The upper half of a vacuum drying chamber, from its horizontal mid-plane up, has to bear the full atmosphere from outside, 0.101 N/mm², at up to 200 °C, with nitrogen, water and solvent vapour inside, and be wiped clean. It runs 302 mm from the back wall to a front flange whose opening is 300 x 275 mm with corners of 12 mm radius, and meets a lower half at the mid-plane; ribs 6 mm thick stand along its outside, 60 mm either side of the top's middle and 60 mm above the mid-plane on each side. Heater plates 236 mm wide are clamped flat and centrally on top and sides, shelf rails bolt flat inside from 30 to 66 mm above the mid-plane, and pipes of 12 and 6 mm enter the top 37 mm from the back wall, 110 mm right and left of the middle; 400 are needed a year.

The top alone carries 300 × 302 × 0.101 = 9.2 kN, so the sheet is sized by the widest bay between ribs, 120 mm. At 3 mm it sees 0.101 × 120² / (2 × 3²) = 81 MPa, against a yield of about 137 MPa for 316L at 200 °C. At 2 mm it would be 182 MPa, and the wall would yield. 316L also stands the vapours, and electropolishing leaves it easy to wipe.

The half is one laser-cut sheet, folded into a U. The chamber then has two long seams instead of four, and none lies in a corner. Each runs midway between two ribs, where the bending is half of that at the ribs, and can be welded from inside through the mouth.

The folds have the flange's inner radius of 12 mm. Outside, 276 mm of the top and 251 mm of the chamber's full side height stay flat, enough for the 236 mm heater plates. The pipes' holes are 0.1 mm over size, a close fit for welding.

CAD program (FreeCAD, mm):

```python
"""Chamber roof."""

import math

import FreeCAD as App
import Part
from FreeCAD import Vector

CHAMBER_D, CHAMBER_W, CHAMBER_H, CHAMBER_T, CHAMBER_R = 307, 300, 275, 3, 12
RIM_X = 395  # the face of the front flange, from the oven's back
RIM_T = 5
BACK_X, SHELL_L = RIM_X - CHAMBER_D, CHAMBER_D - RIM_T  # inside of the back wall
SHELL_Y, SHELL_Z = CHAMBER_W / 2 + CHAMBER_T, CHAMBER_H / 2 + CHAMBER_T  # outside, from the axis
RISER_X = 125
VALVE_Y = 110
BIG = {"d": 12}
SMALL = {"d": 6}


def arch(y, z, r):
    """One face of the bent sheet, from foot to foot, with its two bends."""
    m = r * (1 - math.sqrt(0.5))
    return [
        Part.LineSegment(Vector(y, 0, 0), Vector(y, z - r, 0)).toShape(),
        Part.Arc(Vector(y, z - r, 0), Vector(y - m, z - m, 0), Vector(y - r, z, 0)).toShape(),
        Part.LineSegment(Vector(y - r, z, 0), Vector(r - y, z, 0)).toShape(),
        Part.Arc(Vector(r - y, z, 0), Vector(m - y, z - m, 0), Vector(-y, z - r, 0)).toShape(),
        Part.LineSegment(Vector(-y, z - r, 0), Vector(-y, 0, 0)).toShape(),
    ]


def half_shell():
    """A U about the chamber's axis: the roof with half of each side."""
    inner_y, inner_z = SHELL_Y - CHAMBER_T, SHELL_Z - CHAMBER_T
    outer = arch(SHELL_Y, SHELL_Z, CHAMBER_R + CHAMBER_T)
    inner = arch(inner_y, inner_z, CHAMBER_R)
    left = Part.LineSegment(Vector(-SHELL_Y, 0, 0), Vector(-inner_y, 0, 0)).toShape()
    right = Part.LineSegment(Vector(inner_y, 0, 0), Vector(SHELL_Y, 0, 0)).toShape()
    section = Part.Face(Part.Wire(outer + [left] + inner[::-1] + [right]))
    return section.extrude(Vector(0, 0, SHELL_L))


roof = half_shell()
for s, size in zip((1, -1), (BIG, SMALL)):  # vacuum, gas
    base = Vector(s * VALVE_Y, CHAMBER_H / 2 - 5, RISER_X - BACK_X)
    roof = roof.cut(Part.makeCylinder(size["d"] / 2 + 0.05, 10, base, Vector(0, 1, 0)))

result = roof
Part.show(result)
```
